- Floor of a cargo drone's front electronics bay; comes off downward for repairs. Datum: aircraft centre, x across, nose toward -y.
- Frame above: side beams from x = ±172 to ±197, crossbeam from y = -400 to -425, rear flange from y = -134.5 to -156.5. M4 threads at (±184.5, -175), (±184.5, -290), (±70, -412.5), (±70, -148.5). Insert heads and washers at these threads hold the tray 0.8 mm off the frame; a foam gasket, stuck on the tray, seals the gap.
- Leg fittings fill the corners beyond x = ±97 and y = -395. Their M5 bolts, 30 mm below the frame, stick out toward the bay: at x = 167 to y = -385, at x = -167 to y = -392.
- It carries a circuit board on M3 standoffs, 100 x 70 mm pattern round (0, -290), and two power connectors with M3 threads at x = ±135 and ±165, y = -227.5.
- A camera looks down at (0, -384) through a 20 mm grommet; cables leave at (30, -365) and (20, -185) through 12 mm grommets.
- Rain; condensation inside. 200 a year.

Everything on this floor is light and the frame supports most of its edges, so a flat 1.5 mm sheet will do. In 5052 it stands the weather, and anodising protects it further. Laser cutting makes outline and holes in one go, with no tool to pay for at 200 a year, and a flat part needs no folding.

The sheet is 394 mm wide, flush with the side beams. At the front it narrows to a tongue 192 mm wide that reaches the crossbeam's outer face. The notches beside it pass the leg fittings with 1 mm to spare, but not their bolts, which reach up to 9 mm over the tray's edge. So the tray doesn't drop straight out: lower it 15 mm, swing its rear edge down another 100 mm while the tongue tips up 12 mm, draw it back 10 mm, and then take it down.

M4 screws get 4.5 mm holes and M3 screws 3.4, which takes up the frame's scatter. The grommet holes are 20 and 12 mm. Four 3 mm drains at x = ±110, two near the front and two near the rear, let condensed water out while the aircraft doesn't lean sideways. When it does, they alone would leave a pool: the side beams are 62 mm outside them, so at 5 degrees water would stand 5 mm deep there, beside the power connectors. Four more 3 mm drains, at (±165, -170) and (±165, -360), are only 7 mm from the beams and leave less than 1 mm. With the nose down by 5 degrees, up to 3 mm stays along the crossbeam, where the floor carries no contacts.

The part in OpenSCAD (millimetres):

```openscad
// Front tray; x and y run from the aircraft's centre, and z = 0 is the tray's underside.
//
// Decks and the rear tray share this code: deck screws, battery socket, bus bars and power modules are theirs.

$fn = 96;
eps = 0.01;

CLEAR_3 = 3.4;
CLEAR_4 = 4.5;
RIVET_NUT_T = 0.8;
BEAM_W = 25;
SIDE_X = 184.5;
CROSS_Y = 412.5;
BAY_Y = 134.5;  // face of a bulkhead
PLATE_T = 1.5;
PLATE_START = 137;
PLATE_R = 5;
TRAY_CORNERS = [[197, 394], [96, 394], [96, 425]];
TRAY_INNER_R = 1;
TRAY_DRAIN = 3;
TRAY_DRAINS = [
    for (x = [-110, 110], y = [170, 370]) [x, y],
    for (x = [-165, 165], y = [170, 360]) [x, y]  // the outer four for sideways lean
];
PLATE_SCREWS_Y = [175, 290];  // along the side beams
PLATE_SCREWS_X = [-70, 70];   // and the crossbeams
TRAY_EDGE_SCREWS = [for (x = [-70, 70]) [x, 14]];  // in the foot of the bulkhead
DECK_GROMMET = [20, 15, 25];
TRAY_GROMMET = [12, 8, 16];
GROMMETS = [[30, 365], [20, 185]];  // radar and servo leads
ARM_PLUG = [23, 25, 12];
ARM_PLUG_AT = [150, 240];
ARM_PLUG_SCREWS = [-15, 15];
HUB_BOARD_Y = 290;
HUB_BOARD_HOLES = [100, 70];
CAMERA_SIZE = [30, 30, 34];
CAMERA_Y = CROSS_Y - BEAM_W / 2 - RIVET_NUT_T - CAMERA_SIZE[1] / 2;
HUB_BOARD_SCREWS = [for (a = [-1, 1], b = [-1, 1]) [a * HUB_BOARD_HOLES[0] / 2, b * HUB_BOARD_HOLES[1] / 2]];

PLATE_SCREWS = [
    for (side = [-1, 1], y = PLATE_SCREWS_Y) [side * SIDE_X, -y],
    for (x = PLATE_SCREWS_X) [x, -CROSS_Y]
];
TRAY_EDGE = [for (s = TRAY_EDGE_SCREWS) [s[0], -BAY_Y - s[1]]];

// Holes through the plate at each place.
module drill(places, diameter) {
    for (place = places)
        translate([place[0], place[1], -eps])
            cylinder(d = diameter, h = PLATE_T + 2 * eps);
}

// The right half of an outline, completed about the y axis.
function both_sides(corners) = concat(
    corners,
    [for (i = [len(corners) - 1 : -1 : 0]) [-corners[i][0], corners[i][1]]]
);

module plate_plan(corners) {
    offset(r = -TRAY_INNER_R) offset(delta = TRAY_INNER_R)
        offset(r = PLATE_R) offset(delta = -PLATE_R)
            polygon(both_sides([
                [corners[0][0], -PLATE_START],
                for (c = corners) [c[0], -c[1]]
            ]));
}

module tray_holes() {
    drill(concat(PLATE_SCREWS, TRAY_EDGE), CLEAR_4);
    drill([for (p = TRAY_DRAINS) [p[0], -p[1]]], TRAY_DRAIN);
    drill([for (side = [-1, 1], x = ARM_PLUG_SCREWS)
        [side * ARM_PLUG_AT[0] + x, ARM_PLUG[1] / 2 - ARM_PLUG_AT[1]]], CLEAR_3);
    drill([for (p = HUB_BOARD_SCREWS) [p[0], p[1] - HUB_BOARD_Y]], CLEAR_3);
    drill([for (p = GROMMETS) [p[0], -p[1]]], TRAY_GROMMET[0]);
    drill([[0, -CAMERA_Y]], DECK_GROMMET[0]);
}

difference() {
    linear_extrude(PLATE_T) plate_plan(TRAY_CORNERS);
    tray_holes();
}
```
